Lower half of a pool-floor robot: it takes in water from below, keeps the dirt and carries the running gear. Origin at its centre on the pool floor, x along the axle; mm.

- Sealed unit: hangs through the middle, Ø108.4 at z 10, Ø110.4 at z 68.5.
- Filter: about 292 × 328, lies at z 63; its ring centres on a Ø120 collar.
- Wheels: Ø77 × 30 at x ±155, z 38.5, on Ø6 pins.
- Steering forks at y ±140: Ø10 stems, each held up by a Ø13.4 spring and pulled down 3.2 to turn in 3° steps, to 21° at one end and 15° at the other; Ø46 rollers at z 24.
- Latches: Ø3 pins at x ±149, z 28; knuckles from y 56 to 71, both sides.
- Two ballast plates, 60 × 124 × 5, of painted steel; a 3.5 mm screw with a Ø16 washer holds each through a Ø8.8 hole in its middle.
- Silicone flaps: one 86 long and 1.5 thick over each inlet's mouth, clamped under a strip by two 2.9 mm screws; one 1 thick under each drain, on two Ø3 studs 24 apart, held shut by suction.
- Drain screens: 49 × 23, welded to the inner floor over the grilles.
- Surrounding skirt: 321 × 341 inside.
- Flow 2 l/s; dirt stays in when it stops; drains within 15 s when lifted.
- Loads: 30 N of leaves, 55 N a wheel, 110 N through the latches.
- Chlorinated water. 30,000 a year.

One piece has to locate wheels, forks, latches and filter against each other, so I mould it in ABS with 3 mm walls; slides form the wheel housings and the pins' seats.

A collar of 116 mm bore rises to z 63 round the sealed unit and keeps dirt away from it. Water enters by two slots of 100 × 20 mm, each under a chimney whose mouth starts at z 30, 17 mm above the inner floor, so settled dirt can't run back. Two grilles of 44 × 18 mm drain the tray.

Each wheel pin is pressed into a stub about 12 mm across. With 55 N at the wheel's outer edge, 34 mm from the bore's end, the stub alone sees 1,870 / 164 = 11 MPa.

Towers at both ends house the rollers; teeth under their decks set the 3° steps, and curved slots end the turn. The latch cheeks hang from a flange that runs round the tray, broken only at the wheels. The ballast lies on rails at z 16, 3 mm above the floor, so that it can dry underneath.

The model, in CadQuery:

```python
"""Tray."""

import math
import cadquery as cq

PILOT_S = 2.3
BOSS_S = 6.4
PILOT_L = 2.8
BOSS_L = 7.6
FILLET = 1.5
RIB_FILLET = 0.75
WALL = 3
FLOOR_Z, FLANGE_Z, RIM_Z = 10, 44, 63
FLOOR_TOP = FLOOR_Z + WALL
FLANGE_T, FLANGE_PLAN = 2.6, (159.7, 169.7, 3.7)
TRAY_PLAN = [(0, 165), (97, 152), (100.5, 146), (122, 131.5), (137, 109), (143.8, 76), (146.5, 0)]  # a quarter of the rim
TRAY_OUTSIDE = [(8, FLOOR_Z), (5.2, 11.2), (4, 14.5), (-0.3, 45), (0, RIM_Z)]  # inset from the rim, height
TRAY_INSIDE = [(9, FLOOR_TOP), (6.8, 15.5), (2.7, 45), (2.3, RIM_Z + 1)]
COLLAR_HOLE, COLLAR_BORE, COLLAR_D = 110, 116, 120
TOWER_Y, TOWER_D, DISH_D, WELL_D, WELL_END = 140, 62, 58, 56.6, 18.7
DECK_Z, DECK_T = 52.4, 2.6
WINDOW = [(25.4, 5), (24.6, 22), (21, 35), (15, 40)]  # half of the opening in front of a roller
STEM_BOSS_TOP, SPRING_SEAT_Z = 66.8, 60.5
HOUSING_R, HOUSING_BACK, HOUSING_END, HOUSING_LIP = 49, 133.8, 160, 1.7
SHELF_X, SHELF_Y = 131.3, 46  # the rim runs on behind each wheel housing
STUB_D, STUB_END = 11.6, 150
INLET_X, INLET_Y, INLET_L, INLET_W = 79, 87, 100, 20  # slots in the underside
SILL_Z, ROOF_Z, ROOF_EDGE, MOUTH_L, MOUTH_Z = 28, 55, 90, 80, (30, 50)
STRIP_SCREWS = [(INLET_X + s * 21, 84) for s in (-1, 1)]
LEAF_T = 1.5
LEAF_SQUEEZE = 0.25
BALLAST_AT = (95, -8)
BALLAST_Z = 16
BALLAST_SIZE = (60, 124, 5)
BALLAST_RIBS = 40
BALLAST_TOP = BALLAST_Z + BALLAST_SIZE[2]
DRAIN_AT = (60, 134)
DRAIN_SIZE = (44, 18)
DRAIN_PANES = 4
DRAIN_BAR = 2
DRAIN_LAP = 2.5
DRAIN_SEAT = FLOOR_Z + 1.2
DRAIN_STUD = 3
DRAIN_STUD_Y = -16
DRAIN_STUD_PITCH = 24
WHEEL_D = 77
AXLE_Z = WHEEL_D / 2
AXLE_D = 6
AXLE_L = 27
AXLE_SEAT = 163.5
STEM_D = 10
STEER_A = 21
STEER_B = -15
PEG_R = 16
PEG_SLOT = 3.5
STEER_STEP = 3
TOOTH_R = (22, 27)
TOOTH_H = 0.9
SPRING_D = 13.4
LATCH_X = 149
LATCH_Z = 28
LATCH_PIN = 3
LUG_Y = (56, 71)
KNUCKLE_R = 3.5
FRAME_T = 3
FILTER_TOP = RIM_Z + FRAME_T


def at(x, y=0):
    """A place on the plan."""
    return cq.Location(cq.Vector(x, y, 0))


def turned(angle):
    """A turn about the upright axis."""
    return cq.Location(cq.Vector(0, 0, 0), cq.Vector(0, 0, 1), angle)


BOTH = (turned(0), turned(180))
TOWERS = [(BOTH[0] * at(0, TOWER_Y), STEER_A), (BOTH[1] * at(0, TOWER_Y), STEER_B)]


def put(part, *places):
    """Copies of the part, one at each place."""
    return cq.Workplane(obj=cq.Compound.makeCompound([part.val().moved(place) for place in places]))


def taper(d0, d1, z0, z1):
    """A boss or core pin with draft: d0 across at z0, d1 at z1."""
    base, up = cq.Vector(0, 0, z0), cq.Vector(0, 0, 1)
    if d0 == d1:
        return cq.Workplane(obj=cq.Solid.makeCylinder(d0 / 2, z1 - z0, base, up))
    return cq.Workplane(obj=cq.Solid.makeCone(d0 / 2, d1 / 2, z1 - z0, base, up))


def frustum(*levels):
    """A rib, pad or pocket with draft, through levels (x0, x1, y0, y1, z)."""
    wires = [cq.Wire.makePolygon([cq.Vector(x0, y0, z), cq.Vector(x1, y0, z), cq.Vector(x1, y1, z), cq.Vector(x0, y1, z)], close=True)
             for x0, x1, y0, y1, z in levels]
    return cq.Workplane(obj=cq.Solid.makeLoft(wires, True))


def at_height(part, z):
    """The edges that lie level at z."""
    return part.edges().filter(lambda edge: all(abs(edge.positionAt(t).z - z) < 0.001 for t in (0, 0.3, 1)))


def roots(part, *heights):
    """The edges round all that stands on, or hangs from, the part's flat faces at these heights."""
    def flat(face):
        return face.geomType() == "PLANE" and abs(face.normalAt().z) > 0.99999 and any(abs(face.Center().z - z) < 0.001 for z in heights)
    return part.newObject([edge for face in part.faces().vals() if flat(face) for wire in face.innerWires() for edge in wire.Edges()])


def ring(a, b, n, z, count=32):
    """Points of a rounded outline: n = 2 is an ellipse, 6 nearly square."""
    points = []
    for k in range(count):
        t = 2 * math.pi * (k + 3) / count
        c, s = math.cos(t), math.sin(t)
        r = (abs(c) ** n + abs(s) ** n) ** (-1 / n)
        points.append(cq.Vector(a * r * c, b * r * s, z))
    return points


def closed(points):
    return cq.Wire.assembleEdges([cq.Edge.makeSpline(points, periodic=True, parameters=list(range(len(points) + 1)))])


def arch(r, x, foot, lean=3):
    """The outline of a wheel arch at x: round over the axle, with leaning flanks down to foot."""
    y, z = r * math.cos(math.radians(lean)), AXLE_Z + r * math.sin(math.radians(lean))
    wide = y + (z - foot) * math.tan(math.radians(lean))
    return (cq.Workplane("YZ", origin=(x, 0, 0)).moveTo(y, z).threePointArc((0, AXLE_Z + r), (-y, z))
            .lineTo(-wide, foot).lineTo(wide, foot).close())


def arc_slot(r, start, stop, width, z0, z1):
    """A round-ended slot or band on the radius r, from one angle to another."""
    start, stop = sorted((math.radians(start), math.radians(stop)))
    middle, half = (start + stop) / 2, width / 2

    def polar(radius, angle, past=0):
        c, s = math.cos(angle), math.sin(angle)
        return radius * c - past * s, radius * s + past * c

    return (cq.Workplane("XY", origin=(0, 0, z0)).moveTo(*polar(r + half, start))
            .threePointArc(polar(r + half, middle), polar(r + half, stop))
            .threePointArc(polar(r, stop, half), polar(r - half, stop))
            .threePointArc(polar(r - half, middle), polar(r - half, start))
            .threePointArc(polar(r, start, -half), polar(r + half, start))
            .close().extrude(z1 - z0))


def tray_plan(by, z):
    """The sides of the tray's outline at z, set in from the rim."""
    line = [cq.Vector(*p) for p in [(-TRAY_PLAN[1][0], TRAY_PLAN[1][1]), *TRAY_PLAN, (TRAY_PLAN[-2][0], -TRAY_PLAN[-2][1])]]
    inward = [(b - a).normalized().cross(cq.Vector(0, 0, 1)) for a, b in zip(line, line[1:])]
    quarter = [p + (m + n) * (by / (1 + m.dot(n))) for p, m, n in zip(line[1:], inward, inward[1:])]
    edges = []
    for s in (1, -1):
        up = [cq.Vector(s * p.x, s * p.y, z) for p in quarter]
        down = [cq.Vector(s * p.x, -s * p.y, z) for p in quarter]
        start, flank = cq.Vector(-up[1].x, up[1].y, z), up[2:] + down[-2:1:-1]
        edges += [cq.Edge.makeThreePointArc(start, up[0], up[1]), cq.Edge.makeLine(up[1], up[2]),
                  cq.Edge.makeSpline(flank, parameters=[-15, -12, -9.5, -6.5, 0, 6.5, 9.5, 12, 15]), cq.Edge.makeLine(down[2], down[1])]
    return edges


def eased(outline, size):
    """The outline with each corner rounded over size."""
    sides = [side.trim(side.paramAt(size / side.Length()), side.paramAt(1 - size / side.Length())) for side in outline]
    edges = []
    for a, b in zip(sides, sides[1:] + sides[:1]):
        edges += [a, cq.Edge.makeSpline([a.endPoint(), b.startPoint()], tangents=[a.tangentAt(1), b.tangentAt(0)])]
    return cq.Wire.assembleEdges(edges)


def tray_body(levels):
    return cq.Workplane(obj=cq.Solid.makeLoft([eased(tray_plan(*level), FILLET) for level in levels], True))


def keyhole(d, width, z0, z1, draft, reach=40):
    """A tower's plan, round toward the middle and straight toward the end wall; it narrows upward by draft."""
    return taper(d + 2 * draft, d, z0, z1).union(
        frustum((-width / 2 - draft, width / 2 + draft, 0, reach, z0), (-width / 2, width / 2, 0, reach, z1)))


def roller_well():
    well = keyhole(WELL_D, 49, 5, DECK_Z, 0.8).intersect(frustum((-35, 35, -35, WELL_END + 0.5, 5), (-35, 35, -35, WELL_END, DECK_Z)))
    well = at_height(well, DECK_Z).filter(lambda edge: edge.Center().y < WELL_END - 1).fillet(RIB_FILLET)  # the fork's tail leaves no room for more
    window = (cq.Workplane("XZ", origin=(0, 15, 0))
              .polyline([(x - 0.6, z) for x, z in WINDOW] + [(0.6 - x, z) for x, z in WINDOW[::-1]]).close().extrude(-25))
    return well.union(window)


def wheel_room():
    recess = (  # cored out under the shelf
        cq.Workplane("YZ", origin=(SHELF_X + 2.5, 0, 0))
        .polyline([(-43, 0), (43, 0), (43, 50), (38, RIM_Z - WALL), (-38, RIM_Z - WALL), (-43, 50)]).close()
        .extrude(WALL)
        .faces("<X").edges("not <Z").fillet(FILLET)
    )
    arches = [arch(HOUSING_R - 2.9, HOUSING_BACK + 2.7, 0).val(), arch(HOUSING_R - 2.3, HOUSING_END + 12, 0).val()]
    room = cq.Workplane(obj=cq.Solid.makeLoft(arches)).faces("<X").edges("not <Z").fillet(FILLET)
    return room.union(recess)


def chimney_level(grow, front, z):
    return INLET_X - INLET_L / 2 - grow, INLET_X + INLET_L / 2 + grow, INLET_Y - INLET_W / 2 - grow, front, z


def tooth(foot, way):
    """A radial tooth of the steering's index; it stands on the height foot and points up (1) or down (-1)."""
    def plan(share, z):
        spread = math.tan(math.radians(share * STEER_STEP / 2))
        return cq.Wire.makePolygon([cq.Vector(r, side * r * spread, z) for side in (1, -1) for r in TOOTH_R[::side]], close=True)
    return cq.Workplane(obj=cq.Solid.makeLoft([plan(0.85, foot), plan(0.2, foot + way * TOOTH_H)], True))


DRAIN_STUDS = [(s * DRAIN_STUD_PITCH / 2, DRAIN_STUD_Y) for s in (1, -1)]
SILL_Y = INLET_Y + INLET_W / 2 + 2.2
CHIMNEY_INSIDE = [chimney_level(0, SILL_Y - 2.2, FLOOR_Z - 1), chimney_level(-0.3, SILL_Y - 2.5, SILL_Z - 0.4), chimney_level(-0.7, ROOF_EDGE - 1.8, ROOF_Z - 2.5)]


def chimney_room():
    return frustum(*CHIMNEY_INSIDE).faces(">Z").edges("|X").fillet(FILLET)


def drain_pocket():
    """The seat of a drain's flap, with the panes and stud holes through the floor."""
    by = 0.5
    back, front = DRAIN_STUD_Y - 4 - by, DRAIN_SIZE[1] / 2 + DRAIN_LAP + by
    seat = (cq.Workplane("XY", origin=(0, (back + front) / 2, FLOOR_Z))
            .rect(DRAIN_SIZE[0] + 2 * (DRAIN_LAP + by), front - back).extrude(DRAIN_SEAT - FLOOR_Z)
            .edges("|Z").fillet(3 + by))
    pitch = (DRAIN_SIZE[0] + DRAIN_BAR) / DRAIN_PANES
    panes = (cq.Workplane("XY", origin=(0, 0, DRAIN_SEAT)).rarray(pitch, 1, DRAIN_PANES, 1)
             .rect(pitch - DRAIN_BAR, DRAIN_SIZE[1]).extrude(FLOOR_TOP - DRAIN_SEAT)
             .edges("|Z").fillet(1))
    studs = (cq.Workplane("XY", origin=(0, 0, DRAIN_SEAT)).pushPoints(DRAIN_STUDS)
             .circle(DRAIN_STUD / 2).extrude(FLOOR_TOP - DRAIN_SEAT))
    return seat.union(panes).union(studs)


def make_tray():
    flange = cq.Solid.extrudeLinear(closed(ring(*FLANGE_PLAN, FLANGE_Z)), [], cq.Vector(0, 0, FLANGE_T))
    hull = tray_body(TRAY_OUTSIDE).union(cq.Workplane(obj=flange))
    hull = roots(hull, FLANGE_Z, FLANGE_Z + FLANGE_T).fillet(FILLET)

    # the ballast plate lies dry on two rails between stops; the washer lands on the boss, and spares the coat
    end = BALLAST_SIZE[1] / 2 + 0.4
    rails = [at(-BALLAST_RIBS / 2), at(BALLAST_RIBS / 2)]
    rail = frustum((-1, 1, -end - 1, end + 1, FLOOR_TOP - 1), (-0.9, 0.9, -end - 1, end + 1, BALLAST_Z))
    stop = frustum((-3, 3, end, end + 2.2, FLOOR_TOP), (-2.8, 2.8, end + 0.2, end + 2, BALLAST_TOP))
    cradle = (
        cq.Workplane("XY", origin=(0, 0, FLOOR_TOP - 1)).rect(60, 136).extrude(1)
        .union(put(rail, *rails))
        .union(put(stop, *[place * turn for place in rails for turn in BOTH]))
        .union(taper(BOSS_L + 0.3, BOSS_L, FLOOR_TOP - 1, BALLAST_TOP))
    )
    cradle = roots(cradle, FLOOR_TOP).fillet(RIB_FILLET)

    # collar, towers and chimneys, each rounded into the floor
    chimney = frustum(chimney_level(2.5, SILL_Y + 0.3, FLOOR_TOP - 1), chimney_level(2.2, SILL_Y, SILL_Z), chimney_level(1.7, ROOF_EDGE, ROOF_Z))
    floor = (
        cq.Workplane("XY", origin=(0, 0, FLOOR_TOP - 1)).rect(400, 400).extrude(1)
        .union(taper(COLLAR_D + 1.4, COLLAR_D, FLOOR_TOP - 1, RIM_Z))
        .cut(taper(COLLAR_BORE - 1.4, COLLAR_BORE, FLOOR_TOP, RIM_Z))
        .union(put(keyhole(TOWER_D, 55, FLOOR_TOP - 1, RIM_Z, 0.8), *[place for place, _ in TOWERS]))
        .union(put(chimney, *BOTH))
    )
    floor = at_height(floor, FLOOR_TOP).filter(lambda edge: edge.Center().Length < 200).fillet(FILLET)
    floor = floor.intersect(tray_body([(by + 1.2, z) for by, z in TRAY_OUTSIDE]))

    dish = keyhole(DISH_D, 50.6, DECK_Z + DECK_T, RIM_Z + 1, -0.3)
    dish = at_height(dish, DECK_Z + DECK_T).fillet(FILLET)

    shelf_ribs = (  # ribs under the filter's flanks
        cq.Workplane("XY", origin=(SHELF_X - 1.5, 0, FLOOR_TOP)).rarray(1, 24, 1, 3)
        .rect(6, 2.4).extrude(RIM_Z - FLOOR_TOP, taper=0.6)
    )
    shelf = (
        cq.Workplane("XY", origin=(SHELF_X - 0.9 + 5.5 / 2, 0, FLOOR_TOP))
        .rect(5.5, 2 * (SHELF_Y + 0.9)).extrude(RIM_Z - FLOOR_TOP, taper=1)
        .union(shelf_ribs)
        .union(frustum(*[(125, 137, -48, 48, z) for z in (FLOOR_TOP - 1, FLOOR_TOP)]))
    )
    upright = (shelf.edges(cq.selectors.BoxSelector((SHELF_X - 1, -30, FLOOR_TOP), (SHELF_X, 30, RIM_Z)))
               .filter(lambda edge: edge.Length() > 40))
    shelf = roots(shelf, FLOOR_TOP).add(upright).fillet(RIB_FILLET)

    housing_side = (
        cq.Workplane("XZ")
        .polyline([(HOUSING_BACK - 0.9, 0), (138, 0), (144, FLANGE_Z), (170, FLANGE_Z), (170, 95), (HOUSING_BACK + 0.5, 95)]).close()
        .extrude(60, both=True)
    )
    housing = (
        arch(HOUSING_R, HOUSING_BACK - 3, FLOOR_TOP - 1).extrude(HOUSING_END - HOUSING_BACK + 3)
        .union(arch(HOUSING_R + HOUSING_LIP, HOUSING_END - 2, FLOOR_TOP).extrude(2))
        .intersect(housing_side)
        .union(shelf)
        .union(frustum((134, 144.4, -SHELF_Y - 0.15, SHELF_Y + 0.15, 50), (134, 144.4, -SHELF_Y, SHELF_Y, RIM_Z)))
    )

    stub = taper(STUB_D + 0.6, STUB_D, SHELF_X + 2, STUB_END).union(taper(STUB_D + 6, STUB_D + 6, SHELF_X + 2, SHELF_X + 2.5))
    stub = roots(stub, SHELF_X + 2.5).fillet(FILLET)
    stub = stub.rotate((0, 0, 0), (0, 1, 0), 90).translate((0, 0, AXLE_Z))

    # cheeks of the latch hinges
    cheeks = [side * y for side in (1, -1) for y in (LUG_Y[0] - 1.7, LUG_Y[1] + 1.7)]
    cheek = frustum((139, LATCH_X + 2.5, -1.2, 1.2, LATCH_Z - 5), (139, LATCH_X + 5, -1.25, 1.25, LATCH_Z - 2), (139, LATCH_X + 5.25, -1.5, 1.5, FLANGE_Z + 1))

    def cheek_root(edge):
        """Whether the edge lies where a cheek meets the wall or the flange."""
        c = edge.Center()
        return any(abs(c.y - y) < 2 for y in cheeks) and (abs(c.x) < 145 or c.z > FLANGE_Z - 2)

    tray = hull.union(put(cheek, *[turn * at(0, y) for turn in BOTH for y in cheeks]))
    tray = tray.edges().filter(cheek_root).fillet(RIB_FILLET)

    # ribs on which the open latches stop
    latch_rib = frustum((138, LATCH_X - KNUCKLE_R - 0.25, -1.2, 1.2, LATCH_Z - 8), (138, LATCH_X - KNUCKLE_R - 0.03, -1.5, 1.5, FLANGE_Z + 1))
    tray = tray.union(put(latch_rib, *[turn * at(0, side * sum(LUG_Y) / 2) for turn in BOTH for side in (-1, 1)]))

    tray = tray.cut(tray_body(TRAY_INSIDE)).union(floor).cut(taper(COLLAR_HOLE, COLLAR_HOLE, FLOOR_Z, FLOOR_TOP))

    # wheel housings, with the axles' seats and the latches' pins
    axle_start = AXLE_SEAT - AXLE_L - 0.5
    axle_hole = cq.Workplane("YZ", origin=(axle_start, 0, AXLE_Z)).circle((AXLE_D - 0.06) / 2).extrude(STUB_END - axle_start)
    pin_hole = cq.Workplane("XZ", origin=(LATCH_X, 0, LATCH_Z)).circle((LATCH_PIN - 0.03) / 2).extrude(80, both=True)
    tray = (
        tray.union(put(housing, *BOTH))
        .cut(put(wheel_room(), *BOTH))
        .union(put(stub, *BOTH))
        .cut(put(axle_hole, *BOTH))
        .cut(put(pin_hole, *BOTH))
    )

    # inlet chimney
    roof_pad = frustum(chimney_level(1.2, INLET_Y - INLET_W / 2 + 0.6, ROOF_Z - 1), chimney_level(1, INLET_Y - INLET_W / 2 + 0.4, ROOF_Z + 5))
    mouth = frustum(*[(INLET_X - MOUTH_L / 2, INLET_X + MOUTH_L / 2, INLET_Y, SILL_Y + 3, z) for z in MOUTH_Z])
    slot_rib = frustum((-0.55, 0.55, -11, 11, FLOOR_TOP), (-0.8, 0.8, -11, 11, SILL_Z), (-1.1, 1.1, -10, 2.4, ROOF_Z - 2))
    screws = [turn * at(*point) for turn in BOTH for point in STRIP_SCREWS]
    tray = (
        tray.union(put(roof_pad, *BOTH))
        .cut(put(chimney_room(), *BOTH))
        .cut(put(mouth, *BOTH))
        # ribs across the slot
        .union(put(slot_rib, *[turn * at(INLET_X + side * (MOUTH_L + 4) / 2, INLET_Y) for turn in BOTH for side in (-1, 1)]))
        .union(put(taper(BOSS_S - 0.4, BOSS_S - 0.2, ROOF_Z - 9, ROOF_Z - 2), *screws))
        .union(put(taper(5, 5, ROOF_Z - 1, ROOF_Z + LEAF_T - LEAF_SQUEEZE), *screws))
        .cut(put(taper(PILOT_S - 0.1, PILOT_S + 0.1, ROOF_Z - 7, ROOF_Z + LEAF_T), *screws))
    )

    ballast = [turn * at(*BALLAST_AT) for turn in BOTH]
    tray = (
        tray.union(put(cradle, *ballast))
        .cut(put(taper(PILOT_L - 0.1, PILOT_L + 0.1, FLOOR_Z + 1.8, BALLAST_TOP), *ballast))
        .cut(put(drain_pocket(), *[turn * at(*DRAIN_AT) for turn in BOTH]))
    )

    well = roller_well()
    boss = (
        taper(23, 18.6, DECK_Z + DECK_T, DECK_Z + DECK_T + 2.5)
        .union(taper(18.6, 18, DECK_Z + DECK_T + 2.5, STEM_BOSS_TOP))
        .union(frustum((-2.2, 2.2, -12, -8, DECK_Z + DECK_T), (-2, 2, -11, -8, FILTER_TOP - 0.5)))  # rib up the boss
    )
    bore = (
        taper(STEM_D + 0.25, STEM_D + 0.45, DECK_Z, SPRING_SEAT_Z)
        .union(taper(SPRING_D + 0.5, SPRING_D + 0.7, SPRING_SEAT_Z, STEM_BOSS_TOP))
    )
    for place, setting in TOWERS:
        peg_slot = arc_slot(PEG_R, 90, 90 + setting, PEG_SLOT, DECK_Z, DECK_Z + DECK_T)
        teeth = [place * turned(min(setting, 0) - 90 + (k - 1.5) * STEER_STEP) for k in range(abs(setting) // STEER_STEP + 4)]
        tray = (
            tray.cut(put(well, place))
            .cut(put(dish, place))
            .union(put(boss, place))
            .cut(put(bore, place))
            .cut(put(peg_slot, *[place * turn for turn in BOTH]))
            .union(put(tooth(DECK_Z, -1), *teeth))
        )
    return tray


result = make_tray()
```
